A sprung plunger presses a temperature sensor on a warm pipe, and this part guides it. It is carried on a flat 4 mm bracket that moves forward 10 mm to the pipe. Measured forward from the bracket's face on the plunger's axis, the plunger at rest has a collar 11.9 mm in diameter from 4 to 12 mm, a body of 10 mm up to 16 mm, and a tip of 4 mm up to 22.2 mm. It moves back by up to 4 mm against a spring of 2 to 4 N that bears on the bracket. The bracket has M4 threads 28 mm to either side of the axis. Parts reach up to 80 °C, and heat drawn from the plunger falsifies the reading. The machine has six, so 120 are needed a year.

Acetal conducts several hundred times less heat than aluminium, lets the plunger slide without grease and stands 80 °C, so I mill the block from it. It measures 80 x 21 x 18 mm.

The bore steps down from the back, where the plunger goes in. It is 12 mm wide for the first 12 mm, which guides the collar with 0.1 mm of play, then 10.5 mm, then 4.5 mm through the front. The first step stops the collar, so the spring can't push the plunger out, and the bracket closes the back.

At 18 mm deep the block leaves 4.2 mm of tip in front. The plunger can use its full 4 mm before the pipe would touch the block.

Two M4 screws pass at 28 mm to either side. Their heads sink into 8 mm counterbores 6 mm deep, below the front face, so a pipe can't strike them.

The part in OpenSCAD (millimetres):

```openscad
// Sensor block.

$fn = 96;

eps = 0.01;

clear_4 = 4.5;  // ISO 273 medium
lead_in = 0.5;
collar_l = 8;
plunger_d = 10;
plunger_l = 4;
plunger_travel = 4;
plunger_bore = 12;
plunger_depth = collar_l + plunger_travel;
block_w = 80;
block_d = 18;
block_h = 21;
block_screw_x = 28;
block_screw_head = 8;
block_bore_depth = 6;

// Stepped bore for the plunger, open at the bottom, with a 45 degree lead-in.
module plunger_hole() {
    translate([0, 0, -eps])
        cylinder(d = plunger_bore, h = plunger_depth + eps);
    translate([0, 0, -eps])
        cylinder(r1 = plunger_bore / 2 + lead_in + eps, r2 = plunger_bore / 2, h = lead_in + eps);
    translate([0, 0, -eps])
        cylinder(d = plunger_d + 0.5, h = plunger_depth + plunger_l + 0.5 + eps);
    translate([0, 0, -eps])
        cylinder(d = clear_4, h = block_d + 2 * eps);
}

// Clearance hole with a counterbore from the top.
module screw_hole() {
    translate([0, 0, -eps])
        cylinder(d = clear_4, h = block_d + 2 * eps);
    translate([0, 0, block_d - block_bore_depth])
        cylinder(d = block_screw_head, h = block_bore_depth + eps);
}

difference() {
    translate([-block_w / 2, -block_h / 2, 0])
        cube([block_w, block_h, block_d]);
    plunger_hole();
    for (sx = [-1, 1])
        translate([sx * block_screw_x, 0, 0])
            screw_hole();
}
```
